Two ball bearings carry a drone motor's shaft. Something has to stand between their inner rings.

- Shaft: 12 mm, sliding in both inner rings, up to 3,700 rpm.
- Bearings: 12 x 28 x 8 mm; the inner rings are 17.1 mm across outside.
- The outer rings sit against a housing shoulder 10.0 mm long.
- A wave spring above the upper inner ring preloads both bearings. The new part must not take that preload away.
- If the shaft binds in a ring and is pushed down, the part must stop the rings from closing up before the balls are overloaded. Allow 175 N.
- It is shut in for life, and has to be light and run true.
- 1,200 a year.

Length decides this part. A spacer as long as the 10.0 mm shoulder would carry the spring's force itself and leave the bearings loose. At 9.8 mm it stays 0.2 mm short: the spring sets the preload, and the spacer only touches if the rings are forced together.

The bore is 12.1 mm, which slides over the shaft with little room to run off centre. The outside is 15 mm, well inside the 17.1 mm rings, so it cannot rub on the seals. That leaves a 1.45 mm wall with 62 mm² of end face, and 175 N presses it with only 3 MPa.

Aluminium is therefore strong enough and light. It is turned from bar, with bore and at least one face cut in the same setting so that the end stands square.

The part in build123d (millimetres):

```python
"""Bearing spacer."""

from build123d import *

BEARING_SPACER = (12.1, 15, 9.8)  # between the inner rings, 0.2 shorter than the shoulder: it leaves the preload to the spring, and spares the balls if the shaft binds
Z = Vector(0, 0, 1)


def rods(d, length, starts, way=Z, mode=Mode.ADD):
    with Locations(*(Plane(origin=start, z_dir=way).location for start in starts)):
        Cylinder(d / 2, length, align=(Align.CENTER, Align.CENTER, Align.MIN), mode=mode)


def holes(d, depth, starts, way=Z):
    rods(d, depth, starts, way, Mode.SUBTRACT)


def tube(d, wall, length, way=Z):
    rods(d, length, [(0, 0, 0)], way)
    holes(d - 2 * wall, length, [(0, 0, 0)], way)


bore, outside, length = BEARING_SPACER
with BuildPart() as part:
    tube(outside, (outside - bore) / 2, length)

result = part.part
```
